- Splits a cart drawer from side to side; staff lift it out by hand to rearrange the stock.
- It must serve two drawer depths, 154 and 241 mm inside.
- Datum: middle of the drawer's floor. The side walls stand 267.3 mm away at floor level in the shallower drawer and 265.8 mm in the deeper one, and lean outward 1 degree.
- Guides on each wall: a groove 3.8 mm wide, 8 mm deep, 70 mm high from the floor.
- Smaller partitions, 3 mm thick and as high as this piece, cross it at right angles. Staff choose where, in steps of 87 mm, and both must stand on the floor.
- Load: packs leaning against it.
- Six per cart, 12,000 a year.

One plate for both drawers saves a tool, so the tighter drawer sets each dimension. The height is 150 mm, 4 mm under the rim of the shallower drawer. The width is 529.0 mm at the floor and 534.2 mm at the top, which leaves 1.3 mm at each end in the deeper drawer and 2.8 mm in the other. Plate and drawer are both long mouldings whose shrinkage varies, and with much less room a wide plate would wedge between the leaning walls before it reached the floor. Pushed against one wall of the shallower drawer, it is still 2.4 mm deep in the far groove, so the grooves hold it in both. A plate only 525.6 mm wide at the floor would stand 9.1 mm from the far wall there, and be out of its 8 mm groove by 1.1 mm. The ends lean out 1 degree with the walls.

It is injection moulded in ABS, 3 mm thick, and so has 0.8 mm of play in the groove and lifts out easily.

Five slots, 87 mm apart, are open at the top and 75 mm deep, half the height. A crossing partition with matching slots from below can then stand on the floor with its top level. The slots are 3.4 mm wide for 3 mm plates. Corners are rounded to 3 mm for hands and gloves.

The part in OpenSCAD (millimetres):

```openscad
// Divider. Stands across a drawer, with five slots for the crossing partitions.
//
// Drawn lying flat: y is up in the drawer, and the origin is the middle of the foot, on one face.

$fn = 96;

WALL = 3;
DRAFT = 1;
LEAN = tan(DRAFT);
MODULE = 87;
GAP = 5;
MODULES = [1, 1, 1, 2, 2, 3];
HEIGHTS = [for (n = MODULES) n * MODULE - GAP];
TUB_W = 546;
FLOOR_RIB_HS = [7, 7, 7, 12, 12, 12];
DIVIDER_H = 150;
DIVIDER_PLAY = 0.4;
END_PLAY = 1.3;  // at each end, in the deeper drawer
FLOORS = [for (i = [0 : len(HEIGHTS) - 1]) HEIGHTS[i] - FLOOR_RIB_HS[i] - WALL];

// Half the width at the floor, where the grooves are, and at the top
foot = TUB_W / 2 - WALL - FLOORS[len(FLOORS) - 1] * LEAN - END_PLAY;
half = foot + DIVIDER_H * LEAN;

module slots() {
    for (i = [-2 : 2])
        translate([i * MODULE, DIVIDER_H])
            square([WALL + DIVIDER_PLAY, DIVIDER_H], center = true);
}

module divider() {
    linear_extrude(WALL)
        difference() {
            offset(r = WALL)
                offset(delta = -WALL)
                    polygon([[-foot, 0], [foot, 0], [half, DIVIDER_H], [-half, DIVIDER_H]]);
            slots();
        }
}

divider();
```
